Rain must not creep under the control panel of a garden robot, where the panel's foot stands 1.4 mm above a flat floor. The panel's wall line has corners (x/y/radius, symmetrical in y) 92/0/120, 50/79/10 and −93/92/7; the foot reaches 4 mm outside this line and 2.5 mm inside it. At the back the panel is cut away for a button, 1.5 mm outside the corners −58/0/95, −76/62/28 and −140/69. Two tunnels run into that cut-out, from x −82 to −26 and y 49.4 to 62.6. Walls round cut-out and tunnels are 2.5 mm thick. Screw bosses of 6.2 mm stand inside at −59/40, −52/76, 36/66 and 64/6.5, and set the gap. The seal is laid by hand, without liquid sealant, 15,000 times a year.

With a fixed gap and no liquid sealant, a flat ring of closed-cell foam is the simplest seal, and a steel-rule die cuts it in one stroke. It starts 2 mm thick, so the 1.4 mm gap squeezes it by 30 %.

Along the outer wall the band is 6 mm wide and stays 0.5 mm inside the edge of the foot, out of sight. Round the button's cut-out and the tunnels there is no foot, only the 2.5 mm wall. There the band is 4 mm wide and the extra 1.5 mm lies inward, so where a ring is laid 1 mm off toward the cut-out or a tunnel, it still covers the whole wall. Where it is 1 mm off the other way, 1.5 mm of the wall still bears on foam.

It follows the cut-out and both tunnels as one closed loop with no joint to leak. All eight bosses stand inside it, so no screw pierces the foam.

The part in CadQuery (millimetres):

```python
"""Console gasket."""

import cadquery as cq

CONSOLE = [(92, 0, 120), (50, 79, 10), (-93, 92, 7)]
STOP = [(-58, 0, 95), (-76, 62, 28), (-111, 66, 8), (-116, 0, 600)]
STOP_X = -90
STOP_HINGE_X = -32
STOP_ARM_Y = 56
STOP_PIN = (4, 12)


def both(half):
    """A plan from its left half."""
    return [*half, *((x, -y, *rest) for x, y, *rest in reversed(half) if y)]


def prism(corners, z0, z1, inset=0.0):
    """A plan, moved in by inset, carried from z0 to z1."""
    body = (
        cq.Workplane("XY", origin=(0, 0, z0))
        .polyline([(x, y) for x, y, r in corners])
        .close()
        .offset2D(-inset, "intersection")
        .extrude(z1 - z0)
    )
    for x, y, r in corners:
        if r:
            corner = cq.selectors.NearestToPointSelector((x, y, (z0 + z1) / 2))
            body = body.edges("|Z").edges(corner).fillet(r - inset)
    return body


def stop_bay(gap, z0, z1):
    """The room round the stop button."""
    return prism(both([*STOP[:2], (-140, 69, 0)]), z0, z1, -gap)


def arm_ways(wall, z0, z1):
    """The tunnels under the console for the stop button's arms."""
    half = STOP_PIN[1] / 2 + 0.6
    x0, x1 = STOP_X + 8, STOP_HINGE_X + 6
    return (
        cq.Workplane("XY", origin=(0, 0, z0))
        .pushPoints([((x0 + x1) / 2, y) for y in (STOP_ARM_Y, -STOP_ARM_Y)])
        .rect(x1 - x0 + 2 * wall, 2 * (half + wall))
        .extrude(z1 - z0)
    )


opening = (
    prism(both(CONSOLE), 0, 2, inset=2.5)
    .cut(stop_bay(5.5, -1, 3))
    .cut(arm_ways(4, -1, 3))
)

gasket = (
    prism(both(CONSOLE), 0, 2, inset=-3.5)
    .cut(stop_bay(1.5, -1, 3))
    .cut(arm_ways(0, -1, 3))
    .cut(opening)
)

result = gasket
```
